- Ornament under the head of a stud, on a pierced brass strap that runs up the lid of a decorative box.
- Two per box: 400 a year.
- Datum: the stud's axis. The shank is 2.5 mm; the domed head is 8 mm across and clamps the piece flat.
- The strap is about 30 mm wide at the narrower of the two places.
- The stud is a 12 mm rivet. Strap, lid and washer already take 9.7 mm of it, and its end still needs about 1.5 mm for riveting.
- It carries no load except the clamping.
- Handled and polished indoors; no corner may lift and catch a sleeve.

The rivet leaves 12 − 9.7 − 1.5 = 0.8 mm, so the piece is 0.61 mm brass sheet. C260 matches the strap's colour.

Four petals reach 7.4 mm from the centre, 3.4 mm beyond the stud's head. Between them stand four short points, which show by 1.7 mm. The cuts between petals and points end 4.5 mm from the centre, just outside the head, so the whole pattern can be seen while the clamped middle stays solid.

The hole is 2.7 mm for the 2.5 mm shank. At 400 a year a press die isn't worth its cost: the outline is laser-cut, then tumbled to take off the burr and polished. The piece stays flat, so the head holds it down.

The model, in FreeCAD:

```python
"""Rosette."""

import FreeCAD as App
import Part
from FreeCAD import Vector

EDGING_T = 0.61
STUD_HOLE = 2.7


def sagitta_arc(start, end, sag):
    """Arc from start to end that bulges by sag to the left of the chord."""
    chord = (end - start).normalize()
    middle = (start + end) * 0.5 + Vector(-chord.y, chord.x, 0) * sag
    return Part.Arc(start, middle, end).toShape()


centre = Vector(0, 0, 0)
upper_tip = Vector(4, 4, 0)
upper_notch = Vector(3.7, 2.5, 0)
point = Vector(7.4, 0, 0)
lower_notch = Vector(3.7, -2.5, 0)
lower_tip = Vector(4, -4, 0)

outline = Part.Wire([
    Part.LineSegment(centre, upper_tip).toShape(),
    Part.LineSegment(upper_tip, upper_notch).toShape(),
    sagitta_arc(upper_notch, point, 0.8),
    sagitta_arc(point, lower_notch, 0.8),
    Part.LineSegment(lower_notch, lower_tip).toShape(),
    Part.LineSegment(lower_tip, centre).toShape(),
])
petal = Part.Face(outline).extrude(Vector(0, 0, EDGING_T))

petals = [petal.rotated(Vector(0, 0, 0), Vector(0, 0, 1), angle) for angle in (90, 180, 270)]
rosette = petal.multiFuse(petals).removeSplitter()

result = rosette.cut(Part.makeCylinder(STUD_HOLE / 2, EDGING_T))
Part.show(result)
```
